Please design the pull rod of a robot arm's spring balancer. It is always in tension, from 21 kN with the arm upright to 39 kN at full lean, and slides 112 mm with each full lean.

Measure from its inner end, where it stands against the piston. An M20 × 50 screw comes through the piston and reaches 30 mm into the rod. At 510 mm the lock nut of a bought rod end bears on the outer end; the rod end's M30 × 2 shank reaches 42 mm inside.

On the way out, the rod runs through a greased bronze bush and a wiper in the housing's nose. The bush's seat there is 50 mm across. The outer length stands in the hall's dust. We build 1,500 balancers a year.

The bought eye sets the diameter: an M30 thread inside the rod needs a wall round it, and the bush needs one inside its 50 mm seat. A 40 mm rod leaves 5 mm for each.

The weakest section is the ring round the M30 thread, 550 mm². At 39 kN it sees 71 MPa. The rod is never pushed, so its length raises no question of buckling.

Hardened and ground shafting comes with the surface that a bush and a wiper need. It only has to be sawn, its ends faced square to 510 mm, since the piston and the lock nut are clamped against them, and a lead-in ground on the outer end. Its core is soft enough to tap. Chrome then protects the exposed length from rust and grit.

The M20 thread is 36 mm deep and the M30 × 2 thread 48 mm, each 6 mm more than its screw or shank uses. With both threads inside, the outside stays one plain cylinder up to the lead-in, and the rod slides through the bush.

The wiper's lip is 0.4 mm narrower than the rod, and a square edge would cut it as the rod is pushed through. So the outer end, which goes in first, has a lead-in cone 1 mm deep and 4 mm long, with its edges rounded to 0.5 mm. The cone leaves 4 mm of wall at the mouth of the M30 thread, which is enough, since the pull passes into the rod along the thread behind it. The lock nut keeps a ring over 3 mm wide to bear on. The cone is bare of chrome, but in use it stays outside the wiper.

The part in build123d (millimetres):

```python
"""Piston rod."""

import math
from collections import namedtuple
from build123d import *

Z = Vector(0, 0, 1)
ORIGIN = Vector(0, 0, 0)
Drilling = namedtuple("Drilling", "at way d depth tap thread pitch ream", defaults=(0, 0, 0, False))
PITCH = {3: 0.5, 4: 0.7, 5: 0.8, 6: 1, 8: 1.25, 10: 1.5, 12: 1.75, 16: 2, 20: 2.5, 30: 2}
TAP_DRILL = {3: 2.5, 4: 3.3, 5: 4.2, 6: 5, 8: 6.8, 10: 8.5, 12: 10.2, 16: 14, 20: 17.5, 30: 28}
ROD_D = 40
ROD_LENGTH = 510
LEAD_IN, LEAD_ROUND = (1, 4), 0.5  # the cone that opens the wiper's lip, deep and long, and the radius on its edges


def spun(profile, place=Location(), solid=False):
    """A closed profile of (r, z) revolved about z; if solid, an outer line that is closed along the axis."""
    if solid:
        profile = [(0, profile[0][1]), *profile, (0, profile[-1][1])]
    with BuildPart() as made:
        with BuildSketch(Plane.XZ):
            with BuildLine():
                Polyline(profile, close=True)
            make_face()
        revolve(axis=Axis.Z)
    return place * made.solid()


def tapped(points, way, m, thread, depth=None):
    return [Drilling(Vector(p), way, TAP_DRILL[m], depth or math.ceil(thread + 2 * PITCH[m]), m, thread, PITCH[m]) for p in points]


def drill(holes):
    """Takes drilled, reamed and tapped holes out of the part that is being built."""
    tools = []
    for hole in holes:
        r, mouth = hole.d / 2, (hole.tap or hole.d) / 2
        line = [(mouth, -0.5), (mouth, hole.thread), (r, hole.thread)] if hole.tap else [(r, -0.5)]
        tools.append(spun([(0, -0.5), *line, (r, hole.depth), (0, hole.depth + 0.6 * r)], Plane(hole.at, z_dir=hole.way).location))
    add(tools, mode=Mode.SUBTRACT)


ROD_HOLES = tapped([ORIGIN], Z, 20, 36) + tapped([Z * ROD_LENGTH], -Z, 30, 48)

with BuildPart() as made:
    (deep, long), r = LEAD_IN, ROD_D / 2
    add(spun([(r, 0), (r, ROD_LENGTH - long), (r - deep, ROD_LENGTH)], solid=True))
    fillet(made.edges().filter_by(GeomType.CIRCLE).sort_by(Axis.Z)[1:], LEAD_ROUND)
    drill(ROD_HOLES)

result = made.part
```
